- Two identical crossbars carry a mower's electrical box behind its frame. They lie 84 mm apart in height.
- Datum: the machine's centreline and the rear edges of the two side plates. The plates are 5 mm thick, with inner faces 311.5 mm either side of centre. Each has a notch in its rear edge for each bar, 5 mm deep and 20.3 mm high.
- The box's flat front wall bolts on with M8 at 205 mm either side of centre, at the bar's mid-height.
- Drive motors end 40 mm ahead of the datum edge and need 30 mm to be drawn out rearward.
- Load per bar in a 3 g bump: 206 N down and about 470 N fore and aft, shared by its two bolts.
- Outdoors, coated with the frame. 600 a year.

Only 10 mm is left between a motor being drawn out and the box, so a tube is out. A flat S235 bar, 5 mm thick and 30 mm high, takes half of that.

Fore-and-aft load bends it the weak way. With its full height welded to the plates, 235 N at each bolt gives 235 × 106.5 × 516.5 / 623 = 20.7 N·m at the plate. Over 30 × 5² / 6 = 125 mm³ that is 166 MPa. The downward load adds about 12, and the sum stays under the yield of 235.

The bar is laser-cut flat. Its full height stops at the plates' inner faces, 623 mm apart. Tongues 20 mm high run on through the notches to 633 mm overall, so the bar sets its own height and squareness for welding. Two 9 mm holes take the M8 bolts.

The part in build123d (millimetres):

```python
"""Rear bar."""

from build123d import *

SIDES = (-1, 1)  # right, left
CLEAR = {3: 3.4, 4: 4.5, 5: 5.5, 6: 6.6, 8: 9, 10: 11, 12: 13.5}  # clearance holes
TAB = 20
PLATE_T, PLATE_X = 5, 311.5  # side plate's thickness and its inner face
RAIL_X = PLATE_X + PLATE_T
BAR_T = 5
BAR_H = 30
BOX_BOLT_X = 205


def holes(plane, points, diameter, reach=15):
    """Holes through the part in hand, reaching to both sides of a plane."""
    discs = [plane * Face(Wire.make_circle(diameter / 2, Plane((u, v, 0)))) for u, v in points]
    extrude(discs, amount=reach, both=True, mode=Mode.SUBTRACT)


with BuildPart() as p:
    with BuildSketch(Plane.XZ):
        Rectangle(2 * PLATE_X, BAR_H)
        Rectangle(2 * RAIL_X, TAB)
    extrude(amount=BAR_T)
    holes(Plane.XZ, [(s * BOX_BOLT_X, 0) for s in SIDES], CLEAR[8])

result = p.part
```
